The lower half of a toy spider's abdomen, 60,000 a year. Heights are from the chassis underside, y toward the tail.

It rests on a deck at z = 35 and shares two 2.6 mm screws at (±27.6, 29.5) with the battery box, whose ears clamp it from z = 36.5 and reach from y = 26 to 40.5, 31.1 mm out from the centre. The box is 48.3 mm wide and stands on the deck between y = 9 and 67. Below the deck, legs need free space ahead of y = 49. Behind that, the tub should hide the chassis down to about z = 4; the chassis there is 20.6 mm half-wide and ends at y = 66.

A cover meets it at z = 49, where both are 78 mm wide and end at y = 76. Ahead of y = 13.4 the cover's sides come further down, in front of the tub. The cover has two 3.25 mm pegs at (±27.8, 22.8), reaching down from bosses that end at z = 54.1 to z = 49.8. It also has two bars at y = 44.2, from x = 30.5 to 32.1 and z = 51 to 52.6, with an opening 5.4 mm long in y above each. It must pull off by hand with 10 to 20 N, many times.

The cover's repeated removal decides the latch. Two long hooks stand behind its bars, each 1.7 mm thick with about 16 mm free. They bend 0.6 mm to let go: 1.5 x 1.7 x 0.6 / 16² = 0.6% strain, or about 0.5% with their taper, which ABS should bear many times. The barb's underside slopes at 40°, so a pull releases it; I estimate 6 to 9 N a hook. A notch in the rear rim, 14 mm wide and 3 mm deep, takes a thumb.

Walls are 1.5 mm measured level, which leaves about 1.3 mm of thickness where the bowl's sides slope in below z = 16; all is moulded in one shot. Behind y = 50 the tub is a round bowl down to z = 4, open below. Ahead of that it is cut away below the deck for the legs, and its floor there is just two side ledges, 1.5 mm thick, under the box's ears. They start 24.4 mm from the centre to clear the box.

Mould steel rises through the ledges to form each barb, so no slide is needed; the hooks narrow upward for it. Two hollow posts receive the cover's pegs. Their feet are 6.0 mm across and end at y = 25.8, 0.2 mm ahead of the box's ears; at 6.4 mm they would touch them, with no gap. The core is 3.9 mm at the foot, which leaves a wall of 1.05 mm.

CAD program (build123d, mm):

```python
"""Abdomen tub."""

from functools import cache
from math import radians, tan
from build123d import *

LEAST_DRAFT = 0.6  # on deep walls
SHUT_OFF = 3.5  # the lean of an edge along which the mould's halves close on each other
LEAN = tan(radians(SHUT_OFF))
PLAY = 0.2  # of running fits, on the diameter or endwise, and behind a barb
WALL = 1.5
SCREW_HOLE = 2.9
DOWEL_D = 3.4
PLATE = 2
RIM_TOP = 4
DECK_Z = 33  # underside of the deck
DECK_TOP = DECK_Z + PLATE
SEAM_Z, SEAM_Y = 49, 13.5
TUB = {SEAM_Z: [(30.5, SEAM_Y), (38.5, 20), (39, 26), (38, 48, 50), (36, 60, 14), (27, 69.5, 22), (16, 74.5, 30), (0, 76, 60)],
       DECK_TOP: [(28.5, 14), (33.5, 21), (34.5, 26), (35.5, 48, 45), (33.5, 59.5, 16), (26.5, 68.7, 18), (15.7, 73.5, 30), (0, 75, 60)],
       16: [(25, 15), (28.5, 22), (29.5, 27), (31, 48, 40), (29.5, 58.5, 18), (24.5, 66.8, 14), (15, 71.3, 24), (0, 72.5, 60)],
       RIM_TOP: [(19, 16), (21.5, 23), (22.5, 28), (23.4, 48, 90), (23.2, 58, 30), (21.5, 66, 5), (14, 68.2, 25), (0, 68.6, 150)]}
BOWL_Y = 50
BACK_Z = 67.3
COVER_POST, COVER_POST_TOP, COVER_PEG, POST_CORE_D = (27.8, 22.8), 53.8, 4, 3.9  # two plain pegs place the cover
HOOK_X, HOOK_Y, HOOK_WIDTH, HOOK_T, HOOK_BARB, HOOK_RETURN = 30.3, 44.2, 6.6, 1.7, 0.8, 40
STAPLE_Z = (51, 52.6)
THUMB_NOTCH = [(7, SEAM_Z), (6, SEAM_Z - 3, 1.5)]  # under the cover's rear edge
BOX_HALF = 24
BOX_FLOOR = DECK_TOP + WALL
BOX_SCREWS = (27.6, 29.5)


def outline(points, plane=Plane.XY, grow=0):
    """A face through the points, with their corner radii, grown all round."""
    corners = [p[:2] for p in points]
    clockwise = sum((b[0] - a[0]) * (b[1] + a[1]) for a, b in zip(corners, corners[1:] + corners[:1])) > 0
    with BuildSketch(plane) as sketch:
        Polygon(*(corners[::-1] if clockwise else corners), align=None)
        for a, b, *radius in points:
            if radius:
                fillet(sketch.vertices().sort_by_distance((a, b, 0))[0], radius[0])
        if grow:
            offset(amount=grow, kind=Kind.INTERSECTION)
    return sketch.sketch


def both_sides(half):
    return [*half, *[(-a, *rest) for a, *rest in reversed(half) if a]]


def slab(a0, a1, b0, b1):
    return [(a0, b0), (a1, b0), (a1, b1), (a0, b1)]


def level(z):
    return Plane.XY.offset(z)


def across(y):
    """The upright plane at y; what is drawn on it extrudes toward the head."""
    return Plane.XZ.offset(-y)


def turned(profile):
    """A solid of revolution about z, from (radius, z) points."""
    with BuildPart() as part:
        revolve(outline(profile, Plane.XZ), Axis.Z)
    return part.part


def pillar(diameter, at, z0, z1, taper=0):
    """A boss, peg or core pin from z0 to z1, which narrows toward z1."""
    end = diameter / 2 - abs(z1 - z0) * tan(radians(taper))
    return turned([(0, z0), (diameter / 2, z0), (end, z1), (0, z1)]).moved(Location((*at, 0)))


def either_side(points):
    return [(side * x, y) for x, y in points for side in (1, -1)]


TUB_POSTS = either_side([COVER_POST])


@cache
def tub_form(inset=0):
    with BuildPart() as part:
        loft([outline(both_sides(plan), level(z), -inset) for z, plan in TUB.items()], ruled=True)
    return part.part


def tub_arch():
    """The opening ahead of the bowl, for the deck and the legs."""
    with BuildPart() as part:
        extrude(outline([(0, 0), (0, DECK_TOP), (BOWL_Y - 1, DECK_TOP), (BOWL_Y + 1, 0)], Plane.YZ), 50, both=True)
    return part.part


def tub_room():
    opening = BOX_HALF + 0.4
    with BuildPart() as part:
        add(tub_form(WALL))
        extrude(outline(both_sides([(26.6, BOX_FLOOR), (28.6, SEAM_Z)]), across(20)), 20)
        for side in (1, -1):
            extrude(outline(slab(side * opening, side * 50, 0, BOWL_Y - 1), level(DECK_TOP)), WALL, mode=Mode.SUBTRACT)
        extrude(outline(slab(-opening, opening, 0, 20), level(DECK_TOP)), WALL)
    return part.part


BARB_ROOT_Z = STAPLE_Z[1] - PLAY * tan(radians(HOOK_RETURN))
BARB_TIP_Z = BARB_ROOT_Z + HOOK_BARB * tan(radians(HOOK_RETURN))


def hook_wide(profile):
    """A profile on both sides of the tub, as wide as a hook, which narrows toward its tip."""
    width = [(HOOK_WIDTH / 2 - (z - BOX_FLOOR) * LEAN, z) for z in (DECK_Z, BACK_Z)]
    with BuildPart() as part:
        extrude(outline(profile, across(HOOK_Y)), HOOK_WIDTH, both=True)
        extrude(outline(both_sides(width), Plane.YZ).moved(Pos(0, HOOK_Y)), 50, both=True, mode=Mode.INTERSECT)
        mirror(about=Plane.YZ)
    return part.part


def hook_rooms():
    """The steel that rises through the tub's floor to form each hook's outer face and barb."""
    tip = HOOK_X + 2 * HOOK_BARB
    return hook_wide([(HOOK_X - 0.2, DECK_TOP), (tip + (BARB_TIP_Z - DECK_TOP) * LEAN, DECK_TOP), (tip, BARB_TIP_Z), (HOOK_X + HOOK_BARB, BARB_TIP_Z),
                      (HOOK_X, BARB_ROOT_Z)])


def thumb_notch():
    with BuildPart() as part:
        extrude(outline(both_sides(THUMB_NOTCH), across(TUB[SEAM_Z][-1][1] - 4)), -20)
    return part.part


back, top = HOOK_X - 0.2 - HOOK_T, BARB_TIP_Z + 2.4
with BuildPart() as part:
    add(tub_form())
    add([tub_room(), tub_arch(), thumb_notch()], mode=Mode.SUBTRACT)
    add(hook_wide([(back, BOX_FLOOR), (HOOK_X + HOOK_BARB, BOX_FLOOR), (HOOK_X + HOOK_BARB, BARB_TIP_Z + 0.3), (HOOK_X - 0.2, top), (back + 0.6, top)]))
    add(hook_rooms(), mode=Mode.SUBTRACT)
    # Two hollow posts for the cover's pegs; their feet clear the box's ears by 0.2
    for at in TUB_POSTS:
        add(pillar(DOWEL_D + 2.6, at, BOX_FLOOR, COVER_POST_TOP, LEAST_DRAFT))
        add(pillar(POST_CORE_D, at, DECK_TOP, COVER_POST_TOP - COVER_PEG, LEAST_DRAFT), mode=Mode.SUBTRACT)
        add(pillar(DOWEL_D, at, COVER_POST_TOP - COVER_PEG, COVER_POST_TOP, -LEAST_DRAFT), mode=Mode.SUBTRACT)
    add([pillar(SCREW_HOLE, at, DECK_TOP, BOX_FLOOR) for at in either_side([BOX_SCREWS])], mode=Mode.SUBTRACT)

result = part.part
```
